- Covers a thin servo's gears, holds its output bearing and gear pins, and carries two of its three mounting points.
- Datum: centre of the joint with the middle case, outline 30×10 mm; z towards the output.
- Middle case: spigots of radius 4.58 at x −8.6, 1.8 high, and 4.38 at x 8.9, 3 high.
- Output at x −8.6, out through the top: bearing 5×8×2.5 from z 5.0; gear 8.91 across, z 2.0 to 4.8.
- Pin 1.2×8 at x 2.75, foot at z −3.2; gear 3.56 across, up to z 2.0.
- Pin 1.5×11 at x −2.6, foot at z −4.0; gears 8.24 across to z 1.85 and 4.21 to z 4.9.
- Four M1.6 screws at (±13.5, ±3.5), heads 3×1.3, sunk.
- Frame: M2.5 screws at x ±18, z 4; seat at y −1 or +1.
- Stall: bearing 243 N, one frame screw 86 N.
- 3,000 a year, dry.

The walls beside the gears are thin and the seats must stay true under load, so I mill the case from 6061-T6 flat bar. Bearing seat and pin seats are cut from the open side in one set-up, which keeps their centres true.

The output gear's room is 9.2 wide and leaves 0.4 mm of wall. The rest is 8.8 wide and leaves 0.6. The ceiling is at 5.0, but a bridge at 2.1 stays across the middle to grip the short pin over 2.7 mm. Beyond it the room deepens again for the tall spigot.

The bearing seat is 7.99, a press fit, under a ledge relieved so that it touches the outer ring alone. The screw recesses are rounded about their heads and leave 0.43 mm of wall to that seat.

The lugs are 2 mm thick about the mid-plane, so either face fits the frame. At the root, 86 × 3 / (8 × 2² / 6) = 48 MPa, which is low for this alloy.

The part in FreeCAD (millimetres):

```python
"""Top case. Gear cover with the two side lugs. Origin: middle of the face that meets the middle case."""

import math
import FreeCAD as App
import Part
from FreeCAD import Vector

WIDTH, THICK, CORNER_R = 30, 10, 1
BOTTOM_H, MIDDLE_H, TOP_H = 18, 9.2, 8
SPLIT = BOTTOM_H + MIDDLE_H
EDGE = 0.25  # chamfer of outer edges and lug holes
GEAR_EDGE = 0.1  # chamfer of seats
GEAR_ROOM_W = 8.8
LUG_T, LUG_R, LUG_HOLE = 2, 1.5, 3
LUG_SPAN, LUG_PITCH = 42, 36
LUG_ROOT = 2.1  # the chamfer of the lugs' sides stops this far from the case
SCREW_X, SCREW_Y = 13.5, 3.5
SCREW_HOLE = 1.7
RECESS_R, RECESS_DEPTH = 1.6, 1.7
SIGNS = [(1, 1), (-1, 1), (-1, -1), (1, -1)]
CORNERS = [(sx * SCREW_X, sy * SCREW_Y) for sx, sy in SIGNS]
MOTOR_X = 6.65
MOTOR_CENTRES, PIN_CENTRES, OUTPUT_CENTRES = 3.9, 5.35, 6
PIN_1_X = MOTOR_X - MOTOR_CENTRES
PIN_2_X = PIN_1_X - PIN_CENTRES
OUTPUT_X = PIN_2_X - OUTPUT_CENTRES
PRESS = 0.01  # the seats of pins and bearing are this much under size, on the diameter
LOW_CEILING, CEILING = 29.3, 32.2
# x, diameter, top, ceiling
PIN_1 = (PIN_1_X, 1.2, 32, LOW_CEILING)
PIN_2 = (PIN_2_X, 1.5, 34.2, CEILING)
PINS = [PIN_1, PIN_2]
UPPER_BEARING = (5, 8, 2.5)
UPPER_SEAT_D = UPPER_BEARING[1] - PRESS
SHAFT_HOLE = 5.6
RING_RELIEF_D = 7.2
RING_RELIEF_DEPTH = 0.1
GEAR_ROOM_D, GEAR_ROOM_END = 9.2, 8.9  # round the output gear; centre of the far end
HIGH_ROOM_END = 0.4  # the bridge that holds pin 1 begins here


def rounded_rectangle(x, y, z, width, height, radius):
    """The outline of a rectangle with round corners, centred on x, y at height z."""
    arcs = []
    for i, (sx, sy) in enumerate(SIGNS):
        centre = Vector(x + sx * (width / 2 - radius), y + sy * (height / 2 - radius), z)
        angles = [math.radians(90 * i + a) for a in (0, 45, 90)]
        arcs.append(Part.Arc(*[centre + Vector(radius * math.cos(a), radius * math.sin(a), 0) for a in angles]))
    edges = []
    for i, arc in enumerate(arcs):
        edges.append(Part.LineSegment(arcs[i - 1].EndPoint, arc.StartPoint).toShape())
        edges.append(arc.toShape())
    return Part.Wire(edges)


def rectangle(x, y, z, width, height):
    """The outline of a rectangle, centred on x, y at height z."""
    points = [Vector(x + sx * width / 2, y + sy * height / 2, z) for sx, sy in SIGNS]
    return Part.makePolygon(points + points[:1])


def round_ended(x0, x1, width, z):
    """An oblong at height z, with its end centres at x0 and x1."""
    r = width / 2
    return Part.Face(Part.Wire([
        Part.LineSegment(Vector(x0, -r, z), Vector(x1, -r, z)).toShape(),
        Part.Arc(Vector(x1, -r, z), Vector(x1 + r, 0, z), Vector(x1, r, z)).toShape(),
        Part.LineSegment(Vector(x1, r, z), Vector(x0, r, z)).toShape(),
        Part.Arc(Vector(x0, r, z), Vector(x0 - r, 0, z), Vector(x0, -r, z)).toShape(),
    ]))


def rim(part, z, radius, x=0):
    """The circular edge of that radius at height z."""
    return [e for e in part.Edges if isinstance(e.Curve, Part.Circle)
            and abs(e.Curve.Radius - radius) < 1e-4
            and (e.Curve.Center - Vector(x, 0, z)).Length < 1e-4]


# Lugs
top = Part.makeBox(LUG_SPAN, LUG_T, TOP_H, Vector(-LUG_SPAN / 2, -LUG_T / 2, 0))
top = top.makeFillet(LUG_R, [e for e in top.Edges if abs(e.CenterOfMass.y) < 1e-4])
for x in (-LUG_PITCH / 2, LUG_PITCH / 2):
    top = top.cut(Part.makeCylinder(LUG_HOLE / 2, LUG_T, Vector(x, -LUG_T / 2, TOP_H / 2), Vector(0, 1, 0)))
top = top.makeChamfer(EDGE, [e for e in top.Edges if abs(abs(e.CenterOfMass.y) - LUG_T / 2) < 1e-4])
root_w = WIDTH + 2 * LUG_ROOT
top = top.fuse(Part.makeBox(root_w, LUG_T, 2 * EDGE, Vector(-root_w / 2, -LUG_T / 2, 0))).removeSplitter()
body = Part.Face(rounded_rectangle(0, 0, 0, WIDTH, THICK, CORNER_R)).extrude(Vector(0, 0, TOP_H))
top = top.fuse(body).removeSplitter()

# Corner recesses and screw holes
recesses = [(sx * (SCREW_X + RECESS_R), sy * (SCREW_Y + RECESS_R)) for sx, sy in SIGNS]
for x, y in recesses:
    outline = rounded_rectangle(x, y, TOP_H - RECESS_DEPTH, 4 * RECESS_R, 4 * RECESS_R, RECESS_R)
    top = top.cut(Part.Face(outline).extrude(Vector(0, 0, RECESS_DEPTH)))
for x, y in CORNERS:
    top = top.cut(Part.makeCylinder(SCREW_HOLE / 2, TOP_H, Vector(x, y, 0)))

# The top's chamfer runs along both faces, round the recesses and out to the lugs
top = top.makeChamfer(EDGE, [e for e in top.Edges if abs(e.CenterOfMass.z - TOP_H) < 1e-4
                             and abs(e.CenterOfMass.y) > THICK / 2 - EDGE])
for x, y in recesses:
    low = rounded_rectangle(x, y, TOP_H - EDGE, 4 * RECESS_R, 4 * RECESS_R, RECESS_R)
    high = rounded_rectangle(x, y, TOP_H, 4 * RECESS_R + 2 * EDGE, 4 * RECESS_R + 2 * EDGE, RECESS_R + EDGE)
    top = top.cut(Part.makeLoft([low, high], True, True))
for sx, sy in SIGNS:
    x, y = sx * (WIDTH + LUG_ROOT) / 2, sy * (LUG_T + LUG_ROOT) / 2
    low = rectangle(x, y, TOP_H - EDGE, LUG_ROOT, LUG_ROOT)
    high = rectangle(x, y, TOP_H, LUG_ROOT + 2 * EDGE, LUG_ROOT + 2 * EDGE)
    top = top.cut(Part.makeLoft([low, high], True, True))

# Gear room, with a bridge left for pin 1
top = top.cut(Part.makeCylinder(GEAR_ROOM_W / 2, CEILING - SPLIT, Vector(GEAR_ROOM_END, 0, 0)))
top = top.cut(Part.makeBox(GEAR_ROOM_END - OUTPUT_X, GEAR_ROOM_W, LOW_CEILING - SPLIT,
                           Vector(OUTPUT_X, -GEAR_ROOM_W / 2, 0)))
high_room = round_ended(OUTPUT_X, HIGH_ROOM_END - GEAR_ROOM_W / 2, GEAR_ROOM_W, 0)
top = top.cut(high_room.extrude(Vector(0, 0, CEILING - SPLIT)))
for d, height in (
    (GEAR_ROOM_D, CEILING - SPLIT),
    (UPPER_SEAT_D, CEILING + UPPER_BEARING[2] - SPLIT),
    (RING_RELIEF_D, CEILING + UPPER_BEARING[2] + RING_RELIEF_DEPTH - SPLIT),
    (SHAFT_HOLE, TOP_H),
):
    top = top.cut(Part.makeCylinder(d / 2, height, Vector(OUTPUT_X, 0, 0)))
top = top.removeSplitter()
top = top.makeChamfer(GEAR_EDGE, rim(top, CEILING - SPLIT, UPPER_SEAT_D / 2, OUTPUT_X))

# Pin seats
for x, d, pin_top, ceiling in PINS:
    top = top.cut(Part.makeCylinder((d - PRESS) / 2, pin_top - SPLIT, Vector(x, 0, 0)))
    top = top.makeChamfer(GEAR_EDGE, rim(top, ceiling - SPLIT, (d - PRESS) / 2, x))

result = top
Part.show(result)
```
